This is the tilting column of a benchtop glue dispenser. Heights count from its pivot along the column.

- Pivot: a 10 mm pin between two cheeks 50 mm apart. A flat surface lies 19 mm below the pin, and the column swings 25 degrees over it.
- Tilt lock: an M8 stud enters the right side at 44 mm.
- Two miniature rails, 15 mm wide, 33 mm apart and 400 mm long, from 50 to 450 mm. Their M3 holes have a 40 mm pitch. They seat 18 mm in front of the pin's axis and must be parallel.
- Between the rails, above 296 mm, an 8 mm lead screw runs 15 mm behind the rail seats. Its nut's holder is 15 mm wide and reaches 23 mm in.
- Height lock: an M5 sliding nut, 10 x 12 x 3.5 mm, in the right side from 313 to 398 mm.
- Rail stop: a block under the rails, on two M4 screws in the front at 45 mm, 12 mm each side of the middle.
- Cap: on two M5 screws in the top, 16.5 mm each side of the middle and 10.5 mm behind the pin's axis.
- On the back, all with M4 screws: three cable and hose clips on the middle at 130, 160 and 400 mm, and an air check valve at 241 and 269 mm, 10 mm right of the middle.
- A 4 kg head hangs 176 mm in front.
- 200 are needed each year.

An extrusion would suit the long grooves, but 200 columns are only about 90 m of profile and the rail seats would need milling anyway. So it is milled from 6061-T6 bar to 50 x 36 mm, with 0.04 mm off each side to swing between the cheeks.

The foot is round, 36 mm across, and clears the surface below by 1 mm at any tilt. A raised land 18 mm wide and 1.5 mm high sets both rails parallel: each is pushed against one edge. The channel for the lead screw is 16 mm wide and 24 mm deep, so above 70 mm the land remains as two 1 mm ribs. Running the channel down that far also takes out about 0.2 kg.

A T-slot from 302 mm up holds the sliding nut behind 3 mm lips. With 158,000 mm⁴ left in the section, the 4 kg head lowers the nozzle by about 0.03 mm. The back wall is 12 mm thick, enough for blind M4 threads.

CAD program (CadQuery, mm):

```python
"""Column."""

import math
import cadquery as cq

SIDES = (-1, 1)
PLAY = 0.04  # running and slip fits; comes off the shaft
LEAD_IN = 0.4
PITCH = {3: 0.5, 4: 0.7, 5: 0.8, 8: 1.25}
PIVOT_D = 10
LOCK_R = 44
COLUMN_W, COLUMN_D, COLUMN_TOP = 50, 36, 450
CHANNEL_W, CHANNEL_D, CHANNEL_Z = 16, 24, 70
SIDE_GROOVE = (6, 1.5)
T_SLOT = (11, 4.5)
T_SLOT_LIP = 3
T_SLOT_Z = 302
RAIL_X, RAIL_LAND_H, RAIL_LAND_Z = 16.5, 1.5, (54, 446)  # both rails lie against the land between them
RAIL_STOP, RAIL_STOP_SCREW_X = (50, 16, 10), 12
CAP_SCREW_Y = 10.5
COLUMN_CLIPS_Z, HOSE_CLIP_Z, CHECK_AT = (130, 400), 160, (10, 255)


def core_of(m):
    return round((m - PITCH[m]) * 20) / 20


def hole(face, points, section):
    """The tools for holes in a face, revolved through (diameter, z)."""
    profile = [(0, 0)] + [(d / 2, z) for d, z in section]
    tool = cq.Workplane("XZ").polyline(profile).close().revolve(360, (0, 0, 0), (0, 1, 0)).val()
    return face.pushPoints(points).eachpoint(lambda loc: tool.moved(loc), useLocalCoordinates=True)


def point_of(d, depth):
    """The end that a 140 degree drill leaves."""
    return [(d, -depth), (0, -depth - d / 2 * math.tan(math.radians(20)))]


def tap(face, points, m, depth):
    """A thread of that depth, in a core hole that goes on below it."""
    core = depth + 2 * PITCH[m]
    return hole(face, points, [(m, 0), (m, -depth), (core_of(m), -depth), *point_of(core_of(m), core)])


def seat(face, points, d, depth):
    """A bore of H7 with its lead-in."""
    return hole(face, points, [(d + 2 * LEAD_IN, 0), (d, -LEAD_IN), (d, -depth), (0, -depth)])


CHECK_SCREW_Y = 14
RAIL_L = 400  # rail length; cut to order
RAIL_WR = 15  # rail width
RAIL_PITCH = 40  # rail holes' pitch
RAIL_MID = COLUMN_TOP - RAIL_L / 2
RAIL_SCREWS = [(s * RAIL_X, RAIL_MID + (k - 4.5) * RAIL_PITCH) for s in SIDES for k in range(10)]
RAIL_STOP_Z = COLUMN_TOP - RAIL_L - RAIL_STOP[2]
CAP_SCREWS = [(s * RAIL_X, CAP_SCREW_Y) for s in SIDES]
CHECK_SCREWS = [(CHECK_AT[0], CHECK_AT[1] + s * CHECK_SCREW_Y) for s in SIDES]
RAIL_LAND_W = 2 * RAIL_X - RAIL_WR

x, y = COLUMN_W / 2 - PLAY, COLUMN_D / 2

# column with its round foot
part = (
    cq.Workplane("YZ")
    .moveTo(-y, 0)
    .threePointArc((0, -y), (y, 0))
    .lineTo(y, COLUMN_TOP)
    .lineTo(-y, COLUMN_TOP)
    .close()
    .extrude(x, both=True)
)

# land between the rails
part = part.union(
    cq.Workplane("XZ", origin=(0, -y, sum(RAIL_LAND_Z) / 2))
    .rect(RAIL_LAND_W, RAIL_LAND_Z[1] - RAIL_LAND_Z[0])
    .extrude(RAIL_LAND_H)
)

# channel, open at the top
part = part.cut(
    cq.Workplane("XZ", origin=(0, -y - RAIL_LAND_H, COLUMN_TOP))
    .slot2D(2 * (COLUMN_TOP - CHANNEL_Z), CHANNEL_W, 90)
    .extrude(-CHANNEL_D - RAIL_LAND_H)
)

# side grooves
for s in SIDES:
    part = part.cut(
        cq.Workplane("YZ", origin=(s * x, 0, COLUMN_TOP))
        .slot2D(2 * (COLUMN_TOP - CHANNEL_Z), SIDE_GROOVE[0], 90)
        .extrude(-s * SIDE_GROOVE[1])
    )

# T-slot
for start, (width, depth) in ((x, (SIDE_GROOVE[0], T_SLOT_LIP)), (x - T_SLOT_LIP, T_SLOT)):
    part = part.cut(
        cq.Workplane("YZ", origin=(start, 0, COLUMN_TOP))
        .slot2D(2 * (COLUMN_TOP - T_SLOT_Z) + width, width, 90)
        .extrude(-depth)
    )

# holes
right = cq.Workplane("YZ", origin=(x, 0, 0))
front = cq.Workplane("XZ", origin=(0, -y, 0))
back = cq.Workplane("ZX", origin=(0, y, 0))  # points are (z, x)
top = cq.Workplane("XY", origin=(0, 0, COLUMN_TOP))

result = (
    part.cut(seat(right, [(0, 0)], PIVOT_D, 2 * x))
    .cut(tap(right, [(0, LOCK_R)], 8, 16))
    .cut(tap(front, RAIL_SCREWS, 3, 8))
    .cut(tap(front, [(s * RAIL_STOP_SCREW_X, RAIL_STOP_Z + RAIL_STOP[2] / 2) for s in SIDES], 4, 10))
    .cut(tap(back, [(z, 0) for z in (*COLUMN_CLIPS_Z, HOSE_CLIP_Z)], 4, 7.5))
    .cut(tap(back, [(z, a) for a, z in CHECK_SCREWS], 4, 8))
    .cut(tap(top, CAP_SCREWS, 5, 15))
)
```
